A robot vacuum rests its front on one small swivelling roller. Design the fork that carries it. Owners must be able to pull it out by hand to clear hair, and push it back.

Heights are from the floor, on the swivel axis. The fork sits in a round well of radius 19 mm with its roof at 22.3. A hole in the roof narrows from 5.8 mm to 5.7 at its top, at 29; a circuit board lies above at 34.5. The roller is 18 mm in diameter and 12 wide. It runs on a 2 mm steel pin, 16 long and knurled at one end, at a height of 9, and must trail behind the axis.

On a 4 mm sill the pin takes 3.3 N upward and 5 N rearward. The underside of the robot is at 8, and sills pass below it. The swivel is greased and turns without end. One per robot, 100,000 a year.

Pulling out by hand calls for a snap, so the stem is split by a 1.8 mm slit into two legs with small barbs. Each barb must bend in by 0.40 mm, which its corners need to pass the hole, over a leg about 7 mm long and 1.85 thick. The leg's section is a segment of a circle, whose round side lies 1.1 mm from the neutral axis: a strain of 3 x 1.1 x 0.40 / 7.1², about 2.6 %. Acetal takes that again and again, and it also slides well in the hole. The barbs' lower faces slope, so a firm pull frees them.

A raised boss, 9 mm across, bears on the well's roof and keeps the rest of the disc 0.7 mm away.

The pin trails by 6 mm. The roller's rear then reaches 15 mm from the axis and stays inside the fork's skirt, whose outside radius of 17.5 leaves 1.5 mm to the well. The skirt narrows the way in for hair.

Two cheeks, about 2.2 mm thick at the pin, hold it in 1.97 mm holes. They end 5.5 mm above the floor, clear of a 4 mm sill.

The part in OpenSCAD (millimetres):

```openscad
// Caster fork.

$fn = 96;
eps = 0.01;

DRAFT = 0.6;
THIN = 1.6;  // inner walls and small mouldings
PLAY = 0.2;  // running fit, at each side of the roller
GRIP = 0.03;  // press fits on steel, on the diameter; a knurl bites 0.2 more
JOURNAL_D = 5.5;  // stem
PIN_D = 2;
TRAIL = 6;
ROLLER_D = 18;
ROLLER_W = 12;
FORK_R = 17.5;
Z_FORK_SKIRT = 13;
Z_FORK_TOP = 21.6;
FORK_T = 1.8;
CHEEK_T = 2.4;
Z_WELL = 22.3;
Z_SWIVEL = 29;
STEM_SLIT = 1.8;
STEM_BARB = 0.45;
STEM_HOLD = 35;

function xy(p) = [p[0], p[1]];
function unit(v) = v / norm(v);

// The arc that rounds corner p, on the way from a to b.
function rounded(a, p, b, radius, steps = 24) =
    let (
        u = unit(a - p),
        v = unit(b - p),
        half = acos(u * v) / 2,
        centre = p + unit(u + v) * radius / sin(half),
        start = p + u * radius / tan(half) - centre,
        from = atan2(start[1], start[0]),
        sweep = (cross(u, v) > 0 ? -1 : 1) * (180 - 2 * half)
    )
    [for (i = [0 : steps])
        centre + radius * [cos(from + sweep * i / steps), sin(from + sweep * i / steps)]];

// A body of revolution about z, from points [r, z]; a third number rounds that corner.
module turned(profile) {
    n = len(profile);
    rotate_extrude()
        polygon([for (i = [0 : n - 1])
            let (p = profile[i])
            each len(p) < 3
                ? [p]
                : rounded(xy(profile[(i + n - 1) % n]), xy(p), xy(profile[(i + 1) % n]), p[2])]);
}

// A section in (y, z), extruded from x0 to x1.
module along_x(x0, x1) {
    translate([x0, 0, 0])
        rotate([90, 0, 90])
            linear_extrude(x1 - x0)
                children();
}

// The height of a face that stands at an angle to the pull.
function ramp(depth, angle) = depth / tan(angle);

Z_STEM_ROOT = Z_WELL + 0.3;
Z_STEM_BARB = Z_SWIVEL + 0.1;
Z_STEM_TOP = Z_SWIVEL + 3;
STEM_BARB_W = 3;

under = Z_FORK_TOP - FORK_T;
inner = ROLLER_W / 2 + PLAY;
r = JOURNAL_D / 2;
crest = Z_STEM_BARB + ramp(STEM_BARB, STEM_HOLD);

module cheek() {
    narrowing = Z_FORK_TOP * tan(DRAFT);
    intersection() {
        along_x(0, FORK_R)
            difference() {
                hull() {
                    translate([-TRAIL, ROLLER_D / 2])
                        circle(3.5);
                    translate([-TRAIL - 5.5, under])
                        square([TRAIL + 5.5 + 7, 0.5]);
                }
                translate([-TRAIL, ROLLER_D / 2])
                    circle(d = PIN_D - GRIP);
            }
        rotate([90, 0, 0])
            linear_extrude(2 * FORK_R, center = true)
                polygon([
                    [inner - 0.1 + narrowing, 0],
                    [inner + CHEEK_T - narrowing, 0],
                    [inner + CHEEK_T, Z_FORK_TOP],
                    [inner - 0.1, Z_FORK_TOP]
                ]);
    }
}

module barbs() {
    intersection() {
        turned([
            [0, Z_STEM_BARB - 0.3],
            [r - 0.2, Z_STEM_BARB - 0.3],
            [r + STEM_BARB, crest],
            [r + STEM_BARB, crest + 0.3],
            [r - 0.5, Z_STEM_TOP],
            [0, Z_STEM_TOP]
        ]);
        translate([-STEM_BARB_W / 2, -FORK_R, Z_WELL])
            cube([STEM_BARB_W, 2 * FORK_R, Z_STEM_TOP - Z_WELL + 1]);
    }
}

module stem_slit() {
    root = STEM_SLIT / 2 - (Z_STEM_TOP - Z_STEM_ROOT) * tan(DRAFT);
    mouth = STEM_SLIT / 2 + eps * tan(DRAFT);
    along_x(-FORK_R, FORK_R)
        polygon([
            [-root, Z_STEM_ROOT],
            [root, Z_STEM_ROOT],
            [mouth, Z_STEM_TOP + eps],
            [-mouth, Z_STEM_TOP + eps]
        ]);
}

module fork() {
    difference() {
        union() {
            turned([
                [0, under],
                [FORK_R - THIN - 0.1, under, 0.8],
                [FORK_R - THIN, Z_FORK_SKIRT],
                [FORK_R, Z_FORK_SKIRT],
                [FORK_R - 0.1, Z_FORK_TOP, 2],
                [4.5, Z_FORK_TOP],
                [4.5, Z_WELL],
                [r + 0.07, Z_WELL],
                [r, Z_STEM_BARB],
                [r - 0.7, Z_STEM_TOP],
                [0, Z_STEM_TOP]
            ]);
            barbs();
        }
        stem_slit();
    }
    for (side = [0, 1])
        mirror([side, 0, 0])
            cheek();
}

fork();
```
